- Closes the encoder bay at the back of a servo motor and carries the encoder's receptacle.
- Datum: the rear bracket's flat seat and the shaft axis; depths run away from the motor.
- Bracket: pilot 70.9 across, 2.5 high; four M4 threads on a 66 mm square. A gasket 0.8 mm thick when squeezed lies between.
- To be covered: a 62 mm board at 19 mm depth, its plug down to 24 mm and loose leads down to 31 mm.
- Receptacle: axis 17 mm deep, pointing square to the shaft; flange 20 mm square, four M2.5 screws on a 14.4 mm square, tail 11.4 across reaching 8 mm inwards.
- The lead's shield ends in an M2.5 ring terminal that needs an earthed seat inside.
- No deeper than 36 mm.
- IP67 in coolant spray, about 95 °C.
- 20,000 a year.

A sealed cup that also earths a shield should be metal. A380 die casting gives the cup, flange and receptacle boss in one shot, with a slide for the boss's face.

Walls are 2.6 mm with 1.5° of draft. The bore opens to 71.1 mm at the mouth, which centres on the 70.9 mm pilot without machining. The 84 mm square flange is 3.5 mm thick and leaves a wide gasket face round the four screws.

The receptacle's boss is 7.5 mm thick. Its M2.5 holes end 5.6 mm deep, so they stay blind and water can't follow a thread past the gasket.

The shield's terminal gets a 6 mm post rising from the floor, with a blind M2.5 thread. Its top is left bare for contact, and the cover's screws carry the earth on to the bracket. The cup is 35.2 mm deep, which leaves the leads room under the board.

The model, in FreeCAD:

```python
"""Encoder cover."""

import FreeCAD as App
import Part
from FreeCAD import Vector
from math import radians, tan

PAD_Z = 36  # seat of the encoder and its cover
SIGNAL_Z = 19
DRAFT, CORE_DRAFT = 1.5, 2.5
LEAD = 0.5  # lead-in chamfers
COARSE = {2.5: 0.45, 3: 0.5, 4: 0.7, 5: 0.8, 10: 1.5, 12: 1.75}
GASKET_SET = 0.8
SIGNAL_FACE = 46
SIGNAL_PITCH = 14.4
SIGNAL_HOLE = 12.4
COVER_R, COVER_WALL, COVER_H = 37.3, 2.6, PAD_Z - GASKET_SET
COVER_FLANGE, COVER_CORNER, COVER_FLANGE_T, COVER_PITCH = 84, 10, 3.5, 66
BOSS_W = 23.4
BOSS_WALL = 7.5
SIGNAL_TAP = 4.2
SHIELD_AT, SHIELD_Z, SHIELD_BOSS_D, SHIELD_TAP = (-11, -14), 11, 6, 6.5  # seat of the shield's lug, left bare like those of the cover's screws
COVER_BORE_R = COVER_R - COVER_WALL + (COVER_H - COVER_WALL) * tan(radians(DRAFT))

DOWN = Vector(0, 0, -1)
INWARD = Vector(0, 1, 0)  # from the boss's face into the cover


def lean(depth, angle=DRAFT):
    return depth * tan(radians(angle))


def square(pitch):
    return [(x * pitch / 2, y * pitch / 2) for x, y in ((1, 1), (-1, 1), (-1, -1), (1, -1))]


def rounded(w, h, r, z, at=(0, 0)):
    """A rectangular outline with round corners, level at z."""
    arcs = []
    for i, (x, y) in enumerate(square(2)):
        centre = Vector(at[0] + x * (w / 2 - r), at[1] + y * (h / 2 - r), z)
        arcs.append(Part.makeCircle(r, centre, Vector(0, 0, 1), 90 * i, 90 * (i + 1)))
    edges = []
    for i, arc in enumerate(arcs):
        following = arcs[(i + 1) % 4]
        edges += [arc, Part.makeLine(arc.Vertexes[-1].Point, following.Vertexes[0].Point)]
    return Part.Wire(edges)


def pad(w, h, r, z, end_z, grow, at=(0, 0)):
    """A drafted block; its outline moves out by grow on the way to end_z."""
    start = rounded(w, h, r, z, at)
    end = rounded(w + 2 * grow, h + 2 * grow, r + grow, end_z, at)
    return Part.makeLoft([start, end], True, True)


def drill_depth(d, thread):
    return thread + 3 * COARSE[d]


def tapped(d, thread, at, direction):
    """A blind thread, with the tap drill's run-on."""
    return [
        Part.makeCylinder(d / 2, thread, at, direction),
        Part.makeCylinder(round(d - COARSE[d], 1) / 2, drill_depth(d, thread), at, direction),
    ]


def round_bottom(cone, z, radius):
    return cone.makeFillet(radius, [e for e in cone.Edges if abs(e.CenterOfMass.z - z) < 0.01])


def cover_room():
    sill = SIGNAL_Z - BOSS_W / 2 + COVER_WALL
    bore = Part.makeCone(COVER_R - COVER_WALL, COVER_BORE_R, COVER_H - LEAD - COVER_WALL, Vector(0, 0, COVER_WALL))
    bore = round_bottom(bore, COVER_WALL, 1.5)
    lead_in = Part.makeCone(COVER_BORE_R, COVER_BORE_R + LEAD, LEAD, Vector(0, 0, COVER_H - LEAD))
    recess = pad(BOSS_W - 2 * COVER_WALL, 14, 0.8, sill, COVER_H, lean(COVER_H - sill), (0, 7.3 + BOSS_WALL - SIGNAL_FACE))
    room = bore.fuse(lead_in).fuse(recess).removeSplitter()
    shield_boss = Part.makeCone(SHIELD_BOSS_D / 2 + lean(SHIELD_Z, CORE_DRAFT), SHIELD_BOSS_D / 2, SHIELD_Z, Vector(*SHIELD_AT, 0))
    return room.cut(shield_boss)


def cover_casting():
    """Origin: the back of the cover; z runs toward the motor, and the bracket's seat is at z = 36. A slide forms the boss's face and its hole."""
    sill, half = SIGNAL_Z - BOSS_W / 2, BOSS_W / 2
    body = round_bottom(Part.makeCone(COVER_R, COVER_R + lean(COVER_H), COVER_H), 0, 2.5)
    flange = pad(COVER_FLANGE, COVER_FLANGE, COVER_CORNER, COVER_H, COVER_H - COVER_FLANGE_T, -lean(COVER_FLANGE_T, 3))

    top = half + lean(COVER_H - sill)
    corners = [(-half, sill), (half, sill), (top, COVER_H), (-top, COVER_H), (-half, sill)]
    outline = Part.makePolygon([Vector(x, -SIGNAL_FACE, z) for x, z in corners])
    boss = Part.Face(outline).extrude(INWARD * 14)
    boss = boss.makeFillet(1.5, [
        e for e in boss.Edges
        if abs(e.CenterOfMass.z - sill) < 0.01 and abs(abs(e.CenterOfMass.x) - half) < 0.01
    ])

    cover = body.fuse(flange).fuse(boss).removeSplitter()
    cover = cover.cut(cover_room())
    signal_hole = Part.makeCone(SIGNAL_HOLE / 2 + 0.3, SIGNAL_HOLE / 2, BOSS_WALL + 1, Vector(0, -SIGNAL_FACE, SIGNAL_Z), INWARD)
    return cover.cut(signal_hole)


holes = []
for x, y in square(COVER_PITCH):
    holes.append(Part.makeCylinder(4.5 / 2, COVER_FLANGE_T, Vector(x, y, COVER_H), DOWN))
for x, z in square(SIGNAL_PITCH):
    holes += tapped(2.5, SIGNAL_TAP, Vector(x, -SIGNAL_FACE, SIGNAL_Z + z), INWARD)
holes += tapped(2.5, SHIELD_TAP, Vector(*SHIELD_AT, SHIELD_Z), DOWN)

cover = cover_casting()
for hole in holes:
    cover = cover.cut(hole)

result = cover.removeSplitter()
Part.show(result)
```
